A motor's laminated core needs an insulating piece on each end, between the steel and the coils wound round its teeth. Two per motor makes 40,000 a year.

Measured from the core's axis and end face, with a tooth at 0 degrees:

- The core has a 30 mm bore and twelve teeth, 4.4 mm wide. Their shoes are 5.8 mm wide up to 15.7 mm radius and narrow to the tooth at 16.4 mm. Slots end at 24.5 mm with a rounded back. Slot films may stand 1.2 mm out of the core.
- Three 1.4 mm holes at 25.9 mm radius, at 0, 120 and 240 degrees, are free for location.
- Coil heads lie from 16.7 to 24.1 mm radius. They lie on this piece, 1.4 mm thick at the inside and 3.1 mm at the outside, and must not slip off either way.
- At one end a ring-shaped circuit board, 35 to 51.2 mm in diameter, rests 4.5 mm above the core.
- The housing bore is 54 mm, and a 28 mm rotor part turns inside.
- 220 V winding, hot, then potted in resin.

One moulding serves both ends, since the board's supports do no harm where there is no board. It is glass-filled, flame-retardant PA6, which stays stiff under winding tension and heat.

The base is 1.2 mm thick, level with the ends of the slot films, and repeats the core's slots. Its 53.2 mm outside clears the housing and its 30.6 mm bore stays behind the steel.

Behind each tooth stands a fence 1.2 mm thick and 3.8 mm wide. It starts at 24.6 mm radius, just outside the coil, and reaches 4.5 mm above the core, so its top also carries the board. On the inside, a 1 mm lug rises to 3 mm, above the 2.6 mm that the base and the low inner edge of the coil reach together.

Three 1.3 mm pegs, 1.5 mm long, hold the piece in line while the coils are wound. Fences, lugs and pegs taper 1 degree to leave the mould, which parts at the face on the core.

The model, in build123d:

```python
"""End insulator."""

import math
from build123d import *

STATOR_BORE = 30
SLOTS = 12
SLOT_PITCH = 360 / SLOTS
TOOTH_W, SHOE_W = 4.4, 5.8
SHOE_TIP, SHOE_ROOT, SLOT_FLOOR = 15.7, 16.4, 24.5  # from the axis, along a tooth
SHOE_R, SLOT_ROOT_R, SLOT_BACK_R = 0.35, 0.5, 8
PEG_R = 25.9
PEG_D = 1.3
PEG_L = 1.5
PEGS = 3
INSULATOR_T, INSULATOR_ID, INSULATOR_OD = 1.2, 30.6, 53.2
FENCE_T, FENCE_W, FENCE_H = 1.2, 3.8, 4.5  # holds a coil's head from outside, and carries the ring board
LUG_T, LUG_W, LUG_H = 1, 4.2, 3  # holds it from inside
MOULD_DRAFT = 1


def polar(radius, angle):
    return radius * math.cos(math.radians(angle)), radius * math.sin(math.radians(angle))


def turned(point, angle):
    c, s = polar(1, angle)
    return (point[0] * c - point[1] * s, point[0] * s + point[1] * c, *point[2:])


def slope(angle, length):
    return length * math.tan(math.radians(angle))


def slot_corners(inset=0):
    """A slot that lies along x, from inside the bore to its back, with its walls moved inward."""
    bevel = math.degrees(math.atan2((SHOE_W - TOOTH_W) / 2, SHOE_ROOT - SHOE_TIP))
    shift, shoe, tooth, floor = slope(bevel / 2, inset), SHOE_W / 2 + inset, TOOTH_W / 2 + inset, SLOT_FLOOR - inset
    side = [turned(c, -SLOT_PITCH / 2) for c in ((STATOR_BORE / 2 - 1, shoe, 0), (SHOE_TIP + shift, shoe, SHOE_R + inset),
                                                 (SHOE_ROOT + shift, tooth, SHOE_R - inset), (floor, tooth, SLOT_ROOT_R - inset))]
    back = (floor / math.cos(math.radians(SLOT_PITCH / 2)), 0, SLOT_BACK_R - inset)
    return [*side, back, *[(x, -y, r) for x, y, r in reversed(side)]]


def outline(corners):
    with BuildSketch() as face:
        Polygon(*[c[:2] for c in corners], align=None)
        for x, y, radius in corners:
            if radius:
                fillet(face.vertices().sort_by_distance((x, y, 0))[0], radius)
    return face.sketch


def slotted_ring(outer, inner):
    """A ring with the stator's slots, and a tooth along x."""
    with BuildSketch() as face:
        Circle(outer / 2)
        Circle(inner / 2, mode=Mode.SUBTRACT)
        slot = outline(slot_corners())
        with PolarLocations(0, SLOTS, SLOT_PITCH / 2):
            add(slot, mode=Mode.SUBTRACT)
    return face.sketch


with BuildPart() as insulator:
    extrude(slotted_ring(INSULATOR_OD, INSULATOR_ID), amount=INSULATOR_T)
    with BuildSketch(Plane.XY.offset(INSULATOR_T)):
        with PolarLocations(SLOT_FLOOR + 0.1 + FENCE_T / 2, SLOTS):
            Rectangle(FENCE_T, FENCE_W)
    extrude(amount=FENCE_H - INSULATOR_T, taper=MOULD_DRAFT)
    with BuildSketch(Plane.XY.offset(INSULATOR_T)):
        with PolarLocations(SHOE_ROOT - LUG_T / 2, SLOTS):
            Rectangle(LUG_T, LUG_W)
    extrude(amount=LUG_H - INSULATOR_T, taper=MOULD_DRAFT)
    with BuildSketch():
        with PolarLocations(PEG_R, PEGS):
            Circle(PEG_D / 2)
    extrude(amount=-PEG_L, taper=MOULD_DRAFT)

result = insulator.part
```
